- Keeps a small electric motor in its cup on a toy quadcopter, and can be taken off again.
- Datum: motor axis, z = 0 at the cup's rim, z up.
- Motor: can 7.0 mm across, top between z +5.6 and +6.3 depending on the batch. A 2.4 mm bearing boss stands 0.5 mm above it, round a 1 mm shaft.
- Cup: 8.9 mm across at the rim. On its ±y sides are lugs 2 mm wide, reaching 5.25 mm from the axis, with flat undersides at z -3.8 and sloped tops from z -3.2 to -1.8.
- An arm 5 mm wide joins the cup on the -x side, up to z 0.
- A propeller hub turns above z +7.8, or +7.3 on the shortest motor.
- Load: 17 N pushing the motor out when the craft lands upside down.
- The motor sheds about 1 W and needs air.
- Moulds without slides; 800,000 a year.

The cap must go on by hand and hold 17 N, so it snaps: a PP injection moulding with two loops that spring over the lugs.

Each loop moves out 0.6 mm. With legs 0.8 mm thick and about 4.5 mm long, the strain is 1.5 x 0.8 x 0.6 / 4.5² = 3.6%, which PP stands for a snap. The four legs, each about 1 x 0.8 mm, see 17 / 3.2 = 5 MPa. The loop's bar passes the lug's underside with 0.2 mm to spare.

The cap seats on the cup's rim, not on the motor, and its ceiling is at z +6.3, so the longest can still fits. The roof is 0.8 mm thick and stays 0.7 mm under the hub, or 0.2 mm on the shortest motor. A 3 mm hole clears the bearing boss.

Four windows in the shoulder let heat out. They are open upward, and the loops' eyes are formed from above too, so the mould needs no slides.

The model, in CadQuery:

```python
"""Motor cap, about the motor's axis; z = 0 here lies 16.2 mm below the cup's rim."""

import math
import cadquery as cq

DRAFT = 1
RIB_DRAFT = 0.6
CUP_Z = (2.5, 16.2)
LUG_W = 2
MOTOR_D = 7
MOTOR_L = 16.5
MOTOR_Z = 5.8
MOTOR_TOP = MOTOR_Z + MOTOR_L
CAP_CEILING = MOTOR_TOP + 0.2  # the cap seats on the cup's rim, over any can from 16 to 16.7
CAP_R, CAP_T, CAP_HOLE, WINDOW_W, WINDOW_Z = 4.4, 0.8, 3, 1.8, 20
LOOP_W, LOOP_IN, LOOP_Z, LOOP_BAR = 4.4, 4.65, (11.2, 19.5), 1


def slope(degrees):
    return math.tan(math.radians(degrees))


def drafted(size, z0, z1, at=(0, 0), grow=0, draft=DRAFT):
    """A block that is size (+ 2 x grow) at z0 and narrows toward z1."""
    plane = cq.Plane(origin=(*at, z0), xDir=(1, 0, 0), normal=(0, 0, z1 - z0))
    return (
        cq.Workplane(plane)
        .rect(size[0] + 2 * grow, size[1] + 2 * grow)
        .extrude(abs(z1 - z0), taper=draft)
    )


def peg(d, z0, z1, draft=DRAFT):
    """A round post that is d across at z0 and narrows upward to z1."""
    height = z1 - z0
    return cq.Workplane(
        obj=cq.Solid.makeCone(d / 2, d / 2 - height * slope(draft), height, pnt=cq.Vector(0, 0, z0))
    )


def turned(profile):
    """A solid of revolution about z from (radius, z) corners."""
    return cq.Workplane("XZ").polyline(profile).close().revolve(360, (0, 0, 0), (0, 1, 0))


def cap_windows():
    """Four cooling windows in the cap's shoulder, open upward."""
    window = drafted((3, WINDOW_W), CAP_CEILING + CAP_T + 1, WINDOW_Z, at=(MOTOR_D / 2 + 1.2, 0), grow=0.05)
    return [window.rotate((0, 0, 0), (0, 0, 1), a) for a in range(45, 360, 90)]


def cap_bore():
    r, bottom = MOTOR_D / 2 + 0.03, CUP_Z[1]
    return turned([(0, bottom), (r + 0.2, bottom), (r + 0.08, bottom + 0.4), (r, CAP_CEILING), (0, CAP_CEILING)])


def make_cap():
    top, outer = CAP_CEILING + CAP_T, LOOP_IN + CAP_T
    strap = drafted((LOOP_W, 4 * outer), LOOP_Z[0], top, draft=RIB_DRAFT)
    eye = drafted((LUG_W + 0.4, 4 * outer), top, LOOP_Z[0] + LOOP_BAR, draft=RIB_DRAFT)
    loop = (
        cq.Workplane("YZ")
        .polyline([
            (LOOP_IN + 0.25, LOOP_Z[0]),
            (outer, LOOP_Z[0]),
            (outer, LOOP_Z[0] + LOOP_BAR),
            (outer - 0.08, LOOP_Z[1] - 1.5),
            (MOTOR_D / 2, LOOP_Z[1] + 0.3),
            (MOTOR_D / 2, CUP_Z[1]),
            (LOOP_IN - 0.05, CUP_Z[1]),
            (LOOP_IN, LOOP_Z[0] + 0.4),
        ])
        .close()
        .extrude(LOOP_W, both=True)
        .intersect(strap)
        .cut(eye)
    )
    cap = (
        peg(2 * CAP_R, CUP_Z[1], top, draft=RIB_DRAFT)
        .faces(">Z")
        .edges()
        .fillet(0.9)
        .union(loop)
        .union(loop.rotate((0, 0, 0), (0, 0, 1), 180))
        .cut(cap_bore())
    )
    for window in cap_windows():
        cap = cap.cut(window)
    hole = cq.Workplane("XY", origin=(0, 0, CAP_CEILING)).circle(CAP_HOLE / 2).extrude(CAP_T)
    return cap.cut(hole)


result = make_cap()
```
